Wheel centre for a small driven toy, two per toy, 400,000 a year. Distances run along the axle from its middle.

The axle is 2 mm steel, knurled near its ends, and ends at 12.0. The turret wall it runs through has its outer face at 6.6, and the wheels should also limit the axle's sideways play. A soft rubber-like tyre goes on the wheel: 16 outside, 12.64 inside when relaxed, 3.2 wide. It must end flush with the axle and must not walk off toward the turret. A slot in the cover below leaves room from 7.5 to 12.5.

Each wheel carries 12 N when a child presses on the toy. At worst one wheel alone takes the full 36 mN·m.

The wheel has to grip the axle, carry the tyre and space itself off the turret, and one polypropylene moulding can do all three. PP stands a tight press without cracking, so I bore it 1.94 mm, a strain of 3% on the knurl.

The rim is 13 mm, which stretches the tyre by nearly 3%. On the turret side a flange, 0.8 mm wide and 0.7 mm high, stops the tyre from walking inward. With the 3.2 mm tyre it makes a 4 mm wheel, from 8.0 to 12.0 mm, inside the slot.

The hub runs on another 1.2 mm toward the turret and ends 0.2 mm from its wall. The two hubs so limit the axle's side play. A 1.3 mm web joins hub and rim. The outer side stays open, which keeps the walls thin and even for moulding.

The part in CadQuery (millimetres):

```python
"""Drive wheel. z = 0 is the inner face, with the tyre's flange; the hub reaches on toward the turret."""

import cadquery as cq

WHEEL_BORE = 1.94
WHEEL_WIDTH = 4
WHEEL_TRACK = 20
RIM_D = 13
TURRET_ROOM = (5.3, 4.75)
TURRET_WALL = 1.3
HUB = WHEEL_TRACK / 2 - WHEEL_WIDTH / 2 - TURRET_ROOM[0] - TURRET_WALL - 0.2
TYRE_FLANGE = 0.8

rim, bore = RIM_D / 2, WHEEL_BORE / 2
wheel = (
    cq.Workplane("XZ")
    .polyline([
        (bore, -HUB), (2.1, -HUB), (2.2, 0), (rim + 0.7, 0), (rim + 0.7, TYRE_FLANGE), (rim, TYRE_FLANGE),
        (rim - 0.04, WHEEL_WIDTH - 0.3), (rim - 0.3, WHEEL_WIDTH), (rim - 1.2, WHEEL_WIDTH), (rim - 1.3, 1.3),
        (2.3, 1.3), (2.2, WHEEL_WIDTH), (bore, WHEEL_WIDTH),
    ])
    .close()
    .revolve(360, (0, 0, 0), (0, 1, 0))
)

result = wheel
```
